A saw cuts with 120 parallel runs of one diamond wire. Two bare conductors lie side by side under the wires, on each side of the cut. A broken wire falls across a pair and closes a circuit. This part is one conductor.

- Distances are from the wall that carries it. The wires cross above it from 90 to 388 mm, at right angles to it, and their undersides are 9.2 mm above its axis. It must not touch whole wires.
- It is held at the wall end only, by an insulator 30 mm high with an M8 insert 13 mm deep. A cable tag of 1 mm and an M8 nut of 6.8 mm go on the insulator's face.
- The pair's axes are 40 mm apart. A turning roller comes within 14 mm of the outer axis. At the saw's full speed it makes 2,460 rpm.
- A casting stands at 495 mm.
- The relay trips below 50 ohm.
- Coolant emulsion rains on it.
- 160 are needed a year.

A straight tube of 12 x 1 mm does the job. An 8 mm bar would do it at rest, but resonate when the saw runs at full speed. The tube is stainless 304, cut to 363 mm. A stud with 22 mm of M8 thread and a 10 mm shank, which fits the bore, is welded into one end, 10 mm deep, which makes the rod 385 mm long. A 2 mm disc is welded into the other end, so that no swarf settles inside and weighs the rod down. The rod is straightened until its tip lies within 0.5 mm of the thread's axis: a stud welded in 0.01 rad askew would put the tip 0.01 x 363 = 3.6 mm off, and perhaps into the wires. Then it is passivated. It needs no paint against the emulsion, and paint would insulate it.

11 mm screw into the insulator, so the tip lies 404 mm from the wall, 16 mm past the last wire. The thread is 22 mm long: 11 mm in the insert, 1 mm for the tag and 6.8 mm for the nut make 18.8 mm.

With a radius of 6 mm, about 3 mm remain to the wires and 8 mm to the roller. The rod is free over 374 mm and sags under its own 2.7 N/m by 0.0027 x 374⁴ / (8 x 200,000 x 527) = 0.06 mm, or about 0.1 mm with the give at its root, away from the wires.

The rollers' 2,460 rpm are 41 Hz. An 8 mm bar, with a stiffness of 40.2 N m² and 0.40 kg/m, has an own frequency of 0.56 x √(40.2 / (0.40 x 0.374⁴)) = 40 Hz, so they could shake it up into whole wires and stop the saw for nothing. The tube is stiffer and lighter: on a rigid root it has 0.56 x √(105 / (0.273 x 0.374⁴)) = 78 Hz, and 76 Hz with the disc at its tip.

The root gives, too. Even if the nut stiffened nothing, the 11 mm of thread between insulator and tube would bend by 0.011 / 21 = 0.0005 rad per N m. The insulator, a polyester moulding 20 mm thick with 10,000 N/mm², adds 0.030 / 78.5 = 0.0004. On this give alone a rigid tube, with its 0.0049 kg m², would swing at 0.16 x √(1 / (0.0009 x 0.0049)) = 76 Hz. Both together leave 1 / √(1/76² + 1/76²) = 54 Hz, 30% above the rollers.

Its resistance is 0.72 x 0.385 / 34.6 = 0.008 ohm, nothing beside the relay's 50 ohm.

CAD program (FreeCAD, mm):

```python
"""Break rod. Two lie side by side under the wires, on each side of the cut; a broken wire falls across them.

A tube with a threaded stud welded into one end and a disc into the other, drawn as one piece.
z = 0 is the threaded end, which lies 19 mm from the wall; z points away from the wall.
"""

import FreeCAD as App
import Part
from FreeCAD import Vector

BREAK_ROD_D = 12  # a solid 8 mm bar would resonate with the rollers
BREAK_ROD_L = 385
BREAK_ROD_WALL = 1
STUD_D, STUD_L, STUD_SUNK = 8, 22, 10  # M8 thread, and how deep the stud's 10 mm shank sits in the tube
TIP_DISC = 2
BREAK = 0.5

radius, stud = BREAK_ROD_D / 2, STUD_D / 2
section = Part.Face(Part.makePolygon([
    Vector(0, 0, 0),
    Vector(stud - BREAK, 0, 0),
    Vector(stud, 0, BREAK),
    Vector(stud, 0, STUD_L),
    Vector(radius, 0, STUD_L),
    Vector(radius, 0, BREAK_ROD_L - BREAK),
    Vector(radius - BREAK, 0, BREAK_ROD_L),
    Vector(0, 0, BREAK_ROD_L),
    Vector(0, 0, 0),
]))
hollow_from = STUD_L + STUD_SUNK
hollow = Part.makeCylinder(radius - BREAK_ROD_WALL, BREAK_ROD_L - TIP_DISC - hollow_from, Vector(0, 0, hollow_from))
rod = section.revolve(Vector(0, 0, 0), Vector(0, 0, 1), 360).cut(hollow)

result = rod
Part.show(result)
```
